We need the insulating body of a 500 V cartridge fuse, 500,000 a year. All positions are from mid-length, alike at both ends.

- An inner metal cup, bore 20.43 mm, grips the body with 0.04 mm interference. Its floor bottoms on the body's end at 27.7 mm, its mouth is at 15.05 mm and its inside corner radius is 0.45 mm.
- An outer cup, bore 21.10 mm, has its mouth at 14.0 mm. The body must enter it freely.
- Each end may stray outward by 0.3 mm at most.

Inside runs a live ribbon that reaches 3.7 mm from the axis. It needs at least 2 mm of sand around it, and the body must hold 6 ml of sand or more. The cups are pushed off at 5.5 MPa inside; the body mustn't burst first. It sees arc heat and must insulate over the 28 mm between the outer cups. Anything that we fire strays by 1% in size.

Steatite insulates, stands the heat and extrudes cheaply as one plain section. Only the two seats need accuracy, so only they are ground, to 20.47 mm.

The rest stays as fired, at 20.8 mm. At 1% over it is 21.01 and enters the 21.10 mm cup; at 1% under it still leaves 0.12 mm on the diameter to grind. Each seat is 13.2 mm long, 0.55 more than the inner cup covers. The length is 55.4 mm, and 1% moves each end by 0.28.

A 13 mm bore holds 7.4 ml and leaves 2.8 mm beside the ribbon. The wall at the seat is 3.7 mm, where 5.5 MPa gives a hoop stress of about 13 MPa, low for steatite. There are no grooves to start cracks.

The ends are chamfered 0.8 mm while green. About 0.64 remains after grinding, which starts the cup and clears its 0.45 mm corner.

The model, in FreeCAD:

```python
"""Tube."""

import FreeCAD as App
import Part
from FreeCAD import Vector

LENGTH = 58  # set by the stop of the capping press
CONTACT_D = 22.2  # fitted and plated; seat and walls hold 0.01 each, which takes 0.05 of the 0.1 allowed
CAP_L = 15
CAP_T = 0.5
NICKEL_UM = 5
INNER_T = 0.35
TIN_UM = 3
PLATING = 4 * (NICKEL_UM + TIN_UM) / 1000  # on the diameter; it tightens the fits by 0.01 and 0.02
SEAT_D = round(CONTACT_D - PLATING - 2 * (CAP_T + INNER_T), 2)
TUBE_D = 20.8
END_GAP = 0.45  # between the caps' floors: room for a tab and a tube 1% long, too narrow for sand to run in
TUBE_L = LENGTH - 2 * (CAP_T + END_GAP + INNER_T)
BODY_L = LENGTH - 2 * CAP_L + 1  # between the seats
BORE_D = 13
LEAD_IN = 0.8  # starts the inner cap and clears its corner


def fired_tube():
    base = Vector(0, 0, -TUBE_L / 2)
    tube = Part.makeCylinder(TUBE_D / 2, TUBE_L, base)
    tube = tube.makeChamfer(LEAD_IN, [e for e in tube.Edges if isinstance(e.Curve, Part.Circle)])
    return tube.cut(Part.makeCylinder(BORE_D / 2, TUBE_L, base))


tube = fired_tube()
for side in (1, -1):
    base = Vector(0, 0, side * BODY_L / 2)
    direction = Vector(0, 0, side)
    ring = Part.makeCylinder(TUBE_D, TUBE_L / 2, base, direction)
    ring = ring.cut(Part.makeCylinder(SEAT_D / 2, TUBE_L / 2, base, direction))
    tube = tube.cut(ring)

result = tube.removeSplitter()
Part.show(result)
```
